Two tapered roller bearings carry a gearhead's output shaft. This nut draws the rear one up against a ground shim, which sets their preload, and must then never move. Heights are in mm below the bearing's inner ring face, on which the nut bears.

- Shaft: thread M95 x 1.5, usable from 1.5 to its end at 8.5, which has a 1.2 chamfer. The thread must survive repeated repairs.
- Axial load up to about 13 kN.
- Surrounding housing: a 130 bore that ends at 6.5. During assembly everything below that is open, and tools come from there.
- Once closed, the room is 120 in diameter and ends at screw heads 13 below the face.
- The nut is tightened until the shim stops the bearing, so it must lock at any angle.
- Runs in oil at up to 227 rpm; 800 a year.

Locking at any angle rules out a tab washer with fixed notches, so the nut is locked by a set screw. It is turned from C45 tube, 112 mm across and 11 mm thick, which leaves 4 mm all round and 2 mm below.

About 5.8 mm of full thread carries the load. Taking half of the thread's cylinder as metal, 13,000/(π x 94 x 5.8/2) = 15 MPa of shear, so plain steel is enough.

Four 4 mm holes in the open face take a pin spanner. The M4 lock screw has a brass tip, which spares the shaft's thread. A straight radial screw would face the housing's bore. This one slants 15 degrees to the open side, so its axis has dropped to 9.7 mm below the bearing face where it crosses the bore's radius, and a straight driver passes the housing's end at 6.5 mm.

The part in build123d (millimetres):

```python
"""Preload nut. It stands on its open face at z = 0, with the face that bears on the bearing at z = 11.

The Z_ values are heights in the whole gearhead, where that bearing face is at 104.
"""

import math
from collections import namedtuple
from build123d import *

Corner = namedtuple("Corner", "d z chamfer radius", defaults=(0, 0))  # a corner of a turned outline
Drilled = namedtuple("Drilled", "d depth drill reach pitch sink", defaults=(0, 0))  # a hole tapped (pitch) or reamed to depth in a drilled one; sink: its countersink
Bearing = namedtuple("Bearing", "bore outside width count cup", defaults=(0, 0))  # count: its balls or rollers
Screw = namedtuple("Screw", "d length head socket")
Z_REAR = 127  # back of the rear cup
Z_TAIL = 95.5  # end of the shaft
EDGE = 0.5  # usual edge break
DRILL_POINT = 140


def circle(diameter, count, start=0):
    """Evenly spaced points on a pitch circle."""
    return [tuple(Vector(diameter / 2, 0).rotate(Axis.Z, start + 360 * k / count))[:2] for k in range(count)]


REAR_BEARING = Bearing(95, 130, 23, 35, cup=18)  # 32919
LOCK_SCREW = Screw(4, 6, 4, 2)  # ISO 4026
NUT_THREAD = REAR_BEARING.bore
Z_NUT = Z_REAR - REAR_BEARING.width
NUT_D, NUT_T = 112, 11
Z_NUT_END = Z_NUT - NUT_T
NUT_OUTSIDE = [Corner(NUT_D, Z_NUT_END, EDGE), Corner(NUT_D, Z_NUT, 1.5)]
NUT_BORE = [Corner(NUT_THREAD, Z_NUT_END, 0.2), Corner(NUT_THREAD, Z_NUT, 0.2)]
SPANNER_HOLE, SPANNER_HOLES = Drilled(4, 4.5, 4, 4.5), circle((NUT_D + NUT_THREAD) / 2, 4, 45)
Z_LOCK = Z_TAIL + 3.5
LOCK_TILT = 15  # it slants to the open side, so that a straight driver passes the end of the surrounding housing
LOCK_RUN = (NUT_D - NUT_THREAD) / 2 / math.cos(math.radians(LOCK_TILT))  # along the screw, through the nut's wall
HANGING = (Align.CENTER, Align.CENTER, Align.MAX)


def section(outside, bore=None, foot=0):
    """Half the section of a turned piece, with its lower face at z = foot."""
    base = outside[0].z - foot
    corners = outside + (bore or [Corner(0, outside[0].z), Corner(0, outside[-1].z)])[::-1]
    with BuildSketch(Plane.XZ) as sketch:
        with BuildLine():
            Polyline(*[(c.d / 2, c.z - base) for c in corners], close=True)
        make_face()
        for c in corners:
            vertex = sketch.vertices().sort_by_distance((c.d / 2, c.z - base, 0))[0]
            if c.chamfer:
                chamfer(vertex, c.chamfer)
            elif c.radius:
                fillet(vertex, c.radius)
    return sketch.sketch


def cutter(hole):
    """What a blind hole takes away, with its mouth at z = 0 and its drill point below."""
    point = hole.drill / 2 / math.tan(math.radians(DRILL_POINT / 2))
    with BuildPart() as tool:
        Cylinder(hole.d / 2, hole.depth, align=HANGING)
        Cylinder(hole.drill / 2, hole.reach, align=HANGING)
        with Locations((0, 0, -hole.reach)):
            Cone(0, hole.drill / 2, point, align=HANGING)
        if hole.sink:
            Cone(0, hole.sink / 2, hole.sink / 2, align=HANGING)
    return tool.part


def mouths(points, z, down=False):
    """Places of holes in a face that looks up or down."""
    return [Location((x, y, z), (180 * down, 0, 0)) for x, y in points]


def rear(x, y, z):
    """A place on a face that looks to +y."""
    return Location((x, y, z), (-90, 0, 0))


def lock_seat(base=0):
    """Where the lock screw's axis meets the nut's thread; z points out along the screw."""
    return rear(0, NUT_THREAD / 2, Z_LOCK - base) * Rot(-LOCK_TILT, 0, 0)


base = Z_NUT_END
with BuildPart() as nut:
    revolve(section(NUT_OUTSIDE, NUT_BORE), Axis.Z)
    with Locations(*mouths(SPANNER_HOLES, 0, down=True)):
        add(cutter(SPANNER_HOLE), mode=Mode.SUBTRACT)
    with Locations(lock_seat(base)):
        Hole(LOCK_SCREW.d / 2, 2 * LOCK_RUN)

result = nut.part
```
